- Holds a turning aluminium fork in its two ball bearings, in a snake robot's joint, by clamping the inner rings.
- Fork: male thread M17 × 0.75, from the rear bearing's face (datum, 0) to 3 mm behind it.
- Bearing: 17 × 26 × 5 mm. Only the inner ring may be touched, up to 19.5 mm diameter; the shield beside it stands still.
- Room: a 39 mm pocket, and a fixed plate 3.3 mm behind the bearing's face. The plate is fitted after the nut. A 3 mm guide pin already stands in the pocket, 16.5 mm from the axis and up to 20.5 mm behind that face, so 30 mm diameter is free. Half of the forks have a 15.6 mm tail, which ends 16.1 mm behind the face.
- Load: about 65 N of gear thrust at stall and 20 N of robot weight, both pulling the fork out, besides the clamping force.
- It turns with the fork at up to 38°/s, both ways, and must not work loose.
- It is tightened from behind, down the open housing.
- Dry indoor use. 30 a year.

A pull of 85 N is little for an M17 thread. What matters is a face square to the thread, because a tilted nut would tilt the preloaded bearings. So the thread is cut true to the bearing face on the lathe, and the part is notched on the bar before parting off. Stainless 303 cuts freely and needs no plating.

The nut is 3 mm thick: four pitches of thread, with 0.3 mm left to the plate behind. A 19.5 mm boss, 0.4 mm high, touches the inner ring and holds the 22 mm rim off the shield.

Four round-bottomed notches, cut 1 mm deep with a 3 mm mill, take a tubular pin wrench from behind. Over its first 18 mm the wrench is at most 29 mm outside and at least 16 mm inside, to pass between guide pin and tail. The fork turns both ways, so friction alone is not trusted: thread locker secures the nut.

CAD program (CadQuery, mm):

```python
"""Ring nut. Clamps the roll bearings' inner rings"""

import cadquery as cq

BEARING_BORE = 17
INNER_RING_D = 19.5  # what touches the inner ring only
NUT_D = 22
NUT_L = 3
NUT_SLOT = 3
NUT_SLOT_DEPTH = 1

NUT_OUTSIDE = [(INNER_RING_D / 2, 0), (INNER_RING_D / 2, 0.4), (NUT_D / 2, 0.4), (NUT_D / 2, NUT_L)]

nut = (
    cq.Workplane("XZ")
    .polyline(NUT_OUTSIDE + [(BEARING_BORE / 2, NUT_L), (BEARING_BORE / 2, 0)])
    .close()
    .revolve(360, (0, 0), (0, 1))
)
slots = (
    cq.Workplane("XY")
    .polarArray(NUT_D / 2 - NUT_SLOT_DEPTH + NUT_SLOT / 2, 0, 360, 4)
    .circle(NUT_SLOT / 2)
    .extrude(NUT_L)
)

result = nut.cut(slots)
```
